Datum: top face of the rover's bottom plate, at its left edge and mid-length; x forward, y outward, z up, in mm.
- Holds the main switch and the charging socket in the rover's left side, and lets a USB plug in.
- Two plates, each 3 thick and 39 apart, end flush at y 0.
- The bottom plate has 3.4 holes at x −20 and −9, y −10, for screws from below.
- Switch: snaps into a 19.2 × 13 cut-out in a panel 0.8 to 2.5 thick; rim 21 × 15.
- Charging socket: M12 neck with flats 11 apart, flange 13.8, held by a nut.
- USB socket: centre at x 13.4, z 21, mouth at y −6.2. The plug's grip needs 13 × 9.
- Fingers push the switch and both plugs inward many times a day.
- 100 needed yearly.

The pushes on the switch and the charging plug should go into the plates and not into two small screws. So the panel lies outside, 82 × 45 mm, and bears on the edges of both plates. It is 2 mm thick, within the switch's snap range. The USB plug's grip passes through its window, so its push goes into the USB socket and not into the panel.

Switch, charging socket and USB window sit in a row at z 21, the height that the USB socket sets. The charging socket's hole has two flats 11.2 mm apart, so the socket cannot turn when its nut is tightened.

A rim behind the panel, 3 mm deep and 38.7 mm high, finds the gap between the plates. Two 7 mm bosses, joined to the panel, take tapping screws from below in 2.3 mm pilots.

It is printed in PLA on its outer face, with rim and bosses upward.

The part in CadQuery (millimetres):

```python
"""Switch holder. A panel for switch, charging socket and USB plug. It lies against the edges of both plates, which take a finger's push; z = 0 is the top face of the bottom plate."""

import cadquery as cq

PILOT_29 = 2.3
GAP = 0.3  # the rim's play in height between the plates
PUSH_PLAY = 0.1  # all round the charging socket's neck
MOUTH = 0.3
PLATE_T = 3
PLATE_HALF_W = 80
CORNER_R = 1
UNDERSIDE = 97
BAY_H = 39
FLOOR = UNDERSIDE + PLATE_T
CEILING = FLOOR + BAY_H
DECK = CEILING + PLATE_T
SWITCH_CUT_L = 19.2  # cut-out length
SWITCH_CUT_W = 13  # cut-out width
JACK_NECK = 12  # major diameter of the neck's thread
JACK_FLATS = 11  # across the neck's two flats
PANEL_X, PANEL_T, PANEL_Z, PANEL_RIM = (-58, 24), 2, 121, 3  # the switch holder is a panel in the left side
SWITCH_X, JACK_X, USB_WINDOW = -42, -20, (13, 9)  # the window takes the grip of a micro-USB plug
SWITCH_SCREWS = [(-20, 70), (-9, 70)]
BOSS_D, PILOT_L = 7, 9  # round a tapping screw
BOOTSEL, BOOTSEL_HOLE = (-3.4, 13), (10, 60)  # a button on the board that carries the USB socket, from that board's middle, lies under this hole of the upper plate
PICO_AT = (BOOTSEL_HOLE[0] - BOOTSEL[0], BOOTSEL_HOLE[1] - BOOTSEL[1])


def side(x, y, z):
    """A side view's workplane at y, centred on x and z; it extrudes toward -y."""
    return cq.Workplane("XZ", origin=(x, y, z))


def jack_hole():
    """Its two flats keep the charging socket from turning."""
    neck = side(JACK_X, PANEL_T, ports).circle(JACK_NECK / 2 + PUSH_PLAY).extrude(PANEL_T)
    flats = side(JACK_X, PANEL_T, ports).rect(2 * JACK_NECK, JACK_FLATS + 2 * PUSH_PLAY).extrude(PANEL_T)
    return neck.intersect(flats)


middle, length, ports = sum(PANEL_X) / 2, PANEL_X[1] - PANEL_X[0], PANEL_Z - FLOOR
screws = [(x, y - PLATE_HALF_W) for x, y in SWITCH_SCREWS]

# cut-out of a 21 x 15 rocker switch
switch_hole = side(SWITCH_X, PANEL_T, ports).rect(SWITCH_CUT_L + 0.2, SWITCH_CUT_W + 0.1).extrude(PANEL_T)
usb_hole = side(PICO_AT[0], PANEL_T, ports).rect(*USB_WINDOW).extrude(PANEL_T).edges("|Y").fillet(2)
panel = (
    side(middle, PANEL_T, BAY_H / 2)
    .rect(length, DECK - UNDERSIDE)
    .extrude(PANEL_T)
    .edges("|Y")
    .fillet(CORNER_R)
    .cut(switch_hole)
    .cut(jack_hole())
    .cut(usb_hole)
)

# a rim finds the gap between the plates
rim = (
    side(middle, 0, (BAY_H - GAP) / 2)
    .rect(length - 2 * CORNER_R, BAY_H - GAP)
    .rect(length - 2 * CORNER_R - 2 * PANEL_T, BAY_H - GAP - 2 * PANEL_T)
    .extrude(PANEL_RIM)
)

webs = (
    cq.Workplane("XY")
    .pushPoints([(x, y / 2) for x, y in screws])
    .rect(BOSS_D, -screws[0][1])
    .extrude(PILOT_L)
)
pilots = cq.Workplane("XY").pushPoints(screws).circle(PILOT_29 / 2).extrude(PILOT_L)
bosses = (
    cq.Workplane("XY")
    .pushPoints(screws)
    .circle(BOSS_D / 2)
    .extrude(PILOT_L)
    .union(webs)
    .cut(pilots)
    .edges("%CIRCLE")
    .edges(cq.selectors.RadiusNthSelector(0))
    .chamfer(MOUTH)
)

result = panel.union(rim).union(bosses)
```
